- Finger key on the back edge of a hand controller; it works one small switch.
- Datum: the centre of the switch plunger's face, z pointing out of the case, y up.
- Switch: clicks at 3.5 N after 0.25 mm, and returns the key.
- Case wall: nearest inner face at z 3.45, outer face at z 5.9. Its opening is 25.4 mm wide, from y -3.5 to +3.75.
- Circuit board: top face at y -1.65, its edge at z 1.4.
- Two posts in the case, 2.4 mm thick, come down to y +1.65 at x ±9, z -5.1.
- A thumb wheel turns below y -5.4.
- The key must not fall out, rock or stick when pressed at one end.
- 40,000 a year.

A key 25 mm wide on one central switch wants to tip, so guidance comes first. Two fingers reach back between board and posts, where there is 3.3 mm of height. At their tips they are 2.9 mm tall, with 0.2 mm above and below; their draft leaves 0.12 mm over the board's edge. They run 7.1 mm behind the plunger, past the posts. That long hold keeps the key from rocking up and down. Pressed near one end, the key swings its far end out 0.4 mm to the wall, so the near end must go in 0.4 + 2 x 0.25 = 0.9 mm for a click. A brim as tall as the key would meet the board's edge after 0.5 mm, with the plunger only 0.05 mm in. From there, a press 11 mm from the middle would need 3.5 x 14 / 3 = 16 N. So the brim ends at y -1.2, 0.45 mm above the board, and passes over it. Below that, only the fingers reach behind z 3.05, which leaves 1.65 mm to the board's edge: enough also where the wall stands further off. The same press then clicks at 3.5 x 14 / 25 = 2 N, friction apart; the press at one end is still to be tested.

The key therefore has a right way up, with the brim away from the board. Upside down it would fit, but strike the board, so both ends are pressed once after assembly.

A brim 28 mm wide and 4.5 mm tall sits inside the wall and cannot pass the 25.4 mm opening. It has 0.4 mm of play to the wall, so the key never preloads the switch.

The visible part is 25 x 6.6 mm and stands 1.9 mm proud, with its edges rounded by 1 mm for the finger. Behind it the key is hollow, with a 1.4 mm face, three ribs and a small central pusher on the plunger. It is moulded in ABS, parted at the brim.

The model, in CadQuery:

```python
"""Shoulder key. Two fingers between the board and the case's posts keep it from rocking up and down. Its own z starts at the switch's plunger and points out of the case; its y points up."""

import math
import cadquery as cq

DRAFT = 0.7
CASE = (162, 109)
CASE_WALL = 2
CASE_BELLY = [(21, 0.5, 0.5, 0.4), (16, 2.6, 5.5, 0.8), (10, 7, 17, 1.6), (4.5, 13, 30, 3), (0, 21, 43, 6)]
KEY_SIZE = (25, 6.6)
KEY_FINGER = (9, 43.5)
KEY_PLAY = 0.4
KEY_SWITCH_Y = 47.8
KEY_PLUNGER = 0.8


def lean(height, draft=DRAFT):
    return abs(height) * math.tan(math.radians(draft))


def prism(w, h, z0, z1, draft=DRAFT, x=0):
    """A rectangle at z0, which widens toward z1 by its draft."""
    g = lean(z1 - z0, draft)
    return (
        cq.Workplane("XY", origin=(x, 0, z0))
        .rect(w, h)
        .workplane(offset=z1 - z0)
        .rect(w + 2 * g, h + 2 * g)
        .loft(ruled=True)
    )


def pad(w, h, r, z0, z1, draft=DRAFT):
    """A rounded rectangle at z0, which narrows toward z1 by its draft."""
    g = lean(z1 - z0, draft)
    low = cq.Sketch().rect(w, h).vertices().fillet(r)
    high = cq.Sketch().rect(w - 2 * g, h - 2 * g).vertices().fillet(r - g)
    return (
        cq.Workplane("XY", origin=(0, 0, z0))
        .placeSketch(low, high.moved(cq.Location(cq.Vector(0, 0, z1 - z0))))
        .loft(ruled=True)
    )


CASE_BACK = CASE[1] / 2
KEY_WALL = CASE_BACK - CASE_WALL - CASE_BELLY[0][3] - 0.05
KEY_BRIM, KEY_FACE = (y - KEY_SWITCH_Y - KEY_PLUNGER for y in (KEY_WALL - KEY_PLAY, CASE_BACK + 1.9))
KEY_BRIM_T = 1.15
KEY_BRIM_LOW = -1.2  # the brim's lower edge: it passes over the circuit board when the key is pressed at one end

brim, back, root, (x, y) = KEY_BRIM, KEY_BRIM - KEY_BRIM_T, KEY_FACE - 1, KEY_FINGER

key = (
    cq.Workplane("XY", origin=(0, KEY_BRIM_LOW, back))
    .box(KEY_SIZE[0] + 3, KEY_SIZE[1] / 2 - KEY_BRIM_LOW, KEY_BRIM_T, centered=(True, False, False))
    .edges("|Z")
    .fillet(1)
    .union(pad(*KEY_SIZE, 2.5, brim, KEY_FACE, 1))
    .faces(">Z")
    .edges()
    .fillet(1)
    .cut(pad(KEY_SIZE[0] - 2.6, KEY_SIZE[1] - 2.6, 1.2, back, KEY_FACE - 1.4, 1))
)

key = key.union(prism(1.4, 2, 0, root))
for at in (-x, x):
    key = key.union(prism(1.1, 2.9, y - 2 - KEY_SWITCH_Y - KEY_PLUNGER, root, 0.55, x=at))
for at in (-x, 0, x):
    key = key.union(prism(1.1, 4.8, brim, root, x=at))  # they too stay clear of the board's edge

result = key
```
